A soft ring seals the 2.5 mm push rod of a spray gun's air valve, and it creeps with time. We need the piece that clamps it and can be taken up from the front with a screwdriver once the trigger is off.

The valve housing's front face is at -4.5 on the rod's axis (mm, rearward positive). From there it is tapped M6x0.75 to 1.3, with a 5.25 mm core going on to 2.5. The ring's flange is 5.2 mm across and its front face lies at 1.5; it wants about 0.04 mm of squeeze to begin with. The rod slides 13 mm through the middle and is pushed slightly sideways by the trigger. At rest it stands 18.8 mm out of the housing's front, also with the trigger off. Nothing else may stand out of the housing, where a socket wrench has to fit over. Air pressure on the ring is 7 bar at most. 8,000 a year are needed.

The screw has to disappear in the housing and still be able to go deeper. It is therefore headless, 6 mm long, and threaded M6x0.75 right out to its front face, flush at -4.5.

A plain 5.1 mm end runs through the 5.25 mm core and presses the seal at 1.54. The full thread stops at -0.5 and the housing's tap at 1.3, so the screw can follow the seal inward by more than a millimetre.

The 2.6 mm bore leaves 0.05 mm round the rod and steadies it at the front, where the trigger pushes. Brass C360 runs well on stainless and turns easily; nickel plating matches it to the wet surroundings.

The driver's slot is 1 mm wide and 1 mm deep. The bore interrupts it, but 1.3 mm of it remains on each side, enough for a seal that needs only light clamping.

An ordinary screwdriver does not reach this slot, because the rod stands 18.8 mm out through its middle. The slot is therefore cut for a tubular driver that goes over the rod. This is a piece of its own, asked of the designer of the gun's tools and to be packed with each gun: 5 mm outside, with a 2.7 mm bore at least 22 mm deep to take the rod, and two lugs on its end, 0.9 mm thick and 0.9 mm high. At 5 mm it can also follow the screw into the housing's 5.25 mm core.

The part in CadQuery (millimetres):

```python
"""Packing screw."""

import cadquery as cq

SQUEEZE = 0.08  # twice what this screw takes up in the seal
HOUSING_FRONT = -4.5
SEAL_FLOOR = 2.5
STEM_SEAL = [(5.2, SEAL_FLOOR - 1), (5.2, SEAL_FLOOR), (3.5, SEAL_FLOOR), (3.5, SEAL_FLOOR + 1.5)]
SCREW_END = STEM_SEAL[0][1] + SQUEEZE / 2
PACKING_SCREW = [(5.2, HOUSING_FRONT), (6, HOUSING_FRONT + 0.4), (6, -0.5), (5.1, 0), (5.1, SCREW_END)]
SCREW_SLOT = (1, 1)  # width and depth, for the two lugs of a tubular driver that goes over the rod
SCREW_BORE = 2.6


def turned(outline):
    """Revolves an outline of (diameter, z) about z, closed on the axis."""
    corners = [(d / 2, z) for d, z in outline]
    corners += [(0, outline[-1][1]), (0, outline[0][1])]
    return cq.Workplane("XZ").polyline(corners).close().revolve(360, (0, 0, 0), (0, 1, 0))


def slotted(body, width, depth, z):
    return body.cut(cq.Workplane("XY", origin=(0, 0, z)).box(width, 20, 2 * depth))


screw = turned(PACKING_SCREW).faces(">Z").workplane(origin=(0, 0, 0)).hole(SCREW_BORE)
screw = slotted(screw, *SCREW_SLOT, HOUSING_FRONT)

result = screw
```
